The door of a machine's wall-hung control cabinet also serves as the operator's panel. Datum: the door's centre, seen from the front.

- The case is 592 x 512 mm outside and 208 mm deep. Closed, the door stands 3 mm off its rim and squeezes a foam seal.
- A weld-on hinge, 440 mm long, runs down the right side, with its pin line 32.7 mm behind the rim. Its door leaf, like the latch on the left, seats 4 mm outside the case's side.
- To fit: four push buttons, two lamps, a selector and a stop switch for 22 mm holes, with 30 mm front rings; the stop's head is 40 mm. Also two 12 mm toggle switches.
- M5 press-in studs: earth at 235 right, 115 down; check strap at 250 left, 225 up.
- Used with gloves, in splashes. Five a year.

The hinge fixes the door's outside width at 600 mm. I fold it as a shallow pan, 600 x 520 x 38 mm, from 2.3 mm DC01 sheet. Its flanges cover the case by 32.7 mm, which keeps splashes off the seal, gives hinge and latch a face to weld to, and stiffens the panel against hard presses. About 1.7 mm remains between flange and case at each side.

The four buttons lie in one row at mid-height, 55 mm apart, which leaves 25 mm between rings for gloved fingers. The stop switch sits alone, 73 mm below them. Lamps, selector and toggles form a group on the right.

Holes are 22.3 and 12.2 mm, with two of 5 mm for the studs. All are laser-cut before folding. The corners are welded shut and the door is powder coated. Both studs' threads and a 15 mm circle round the earth stud on the inner face are masked first, because paint would jam the nuts and insulate the earth lug.

CAD program (CadQuery, mm):

```python
"""Cabinet door."""

import cadquery as cq

T2 = 2.28
DOOR_W = 600
DOOR_H = 520
DOOR_D = 38
CONTROLS = {"Green button": [(-176, 0)], "Red button": [(-121, 0)], "Blue button": [(-66, 0)], "Yellow button": [(-11, 0)],
            "White lamp": [(134, 0), (189, 0)], "Selector": [(189, -73)], "Stop switch": [(-93, -73)]}
STRAP_X = -250
STRAP_Y = 225
TOGGLES = [(134, -162), (189, -162)]
DOOR_EARTH = (235, -115)
STUD_HOLE = 5


def rounds(points, d, length):
    return cq.Workplane("XY").pushPoints(points).circle(d / 2).extrude(length)


def folded(span, height, t, length, plane, along):
    """Sheet folded square at radius t into a channel, length / 2 to each side of the plane."""
    s = span / 2
    return (
        cq.Workplane(plane)
        .workplane(offset=-length / 2)
        .polyline([(-s, height), (-s, 0), (s, 0), (s, height),
                   (s - t, height), (s - t, t), (t - s, t), (t - s, height)])
        .close()
        .extrude(length)
        .edges(f"{along} and >>Z[1]").fillet(t)
        .edges(f"{along} and <Z").fillet(2 * t)
    )


def pan(length, width, height, t):
    """A floor with four flanges folded up."""
    # The corners and their reliefs are welded shut, and drawn without the bead
    body = folded(length, height, t, width - 6 * t, "XZ", "|Y")
    body = body.union(folded(width, height, t, length - 6 * t, "YZ", "|X"))
    flanges = cq.Workplane("XY", origin=(0, 0, 3 * t))
    upright = (True, True, False)
    sides = flanges.rarray(length - t, 1, 2, 1).box(t, width - 2 * t - 0.4, height - 3 * t, centered=upright)
    ends = flanges.rarray(1, width - t, 1, 2).box(length - 2 * t - 0.4, t, height - 3 * t, centered=upright)
    return body.union(sides).union(ends)


def make_cabinet_door():
    """Built face down: the origin is the centre of the front face, and y points down the hung door."""
    return (
        pan(DOOR_W, DOOR_H, DOOR_D, T2)
        .cut(rounds([(x, -y) for spots in CONTROLS.values() for x, y in spots], 22.3, T2))  # IEC 60947 22 mm holes
        .cut(rounds([(x, -y) for x, y in TOGGLES], 12.2, T2))
        .cut(rounds([(DOOR_EARTH[0], -DOOR_EARTH[1]), (STRAP_X, -STRAP_Y)], STUD_HOLE, T2))
    )


result = make_cabinet_door()
```
